A divider's handle is riveted through its spring, and this piece backs the rivet on the inside. The spring is a ring of 0.635 mm strip, 9.58 mm in inside radius and 13 mm wide where the handle sits, with a 2.2 mm hole there. It flexes at every setting, so the backing must not stiffen it.

The handle has a 5 mm shoulder outside the ring. Its stem, 2.1 mm over a straight knurl, passes inward and is to be keyed in this piece; its end is then peened to a head about 3 mm across. The piece must stop the handle turning in the ring. Inward from the strip there is about 11 mm before the legs' ends. Annual need: 4,000.

A flat washer would not sit in the hollow of the ring, and a curved plate would stiffen it. A round bar lying parallel to the ring's axis touches the strip along one line, so the strip can still bend on either side. If the handle tries to turn, the bar's ends run into the curve of the ring and stop it.

The bar is 4.4 mm in diameter and 8.5 mm long, well inside the 13 mm strip. It is parted from free-cutting steel, since nothing on it has to be formed, and then cross-drilled in a jig.

The hole is reamed to 2.0 mm so that the 2.1 mm knurl bites, and leaves 1.2 mm of wall on each side. A 90° countersink, 3.2 mm wide, seats the peened head. Because the bar falls away sideways, a smaller one would lose its seat on the flanks; this one keeps about 0.2 mm there and more along the crest.

The model, in CadQuery:

```python
"""Retainer. Lies across the inside of the crown, whose curve keeps it, and so the handle, from turning."""

import cadquery as cq

CHAMFER = 0.3
RETAINER_D, RETAINER_L = 4.4, 8.5
STEM_HOLE = 2
PEEN_D = 3.2

retainer = (
    cq.Workplane("XY")
    .cylinder(RETAINER_L, RETAINER_D / 2)
    .edges("%CIRCLE")
    .chamfer(CHAMFER)
    .copyWorkplane(cq.Workplane("YZ", origin=(RETAINER_D / 2, 0, 0)))
    .cskHole(STEM_HOLE, PEEN_D, 90)
)

result = retainer
```
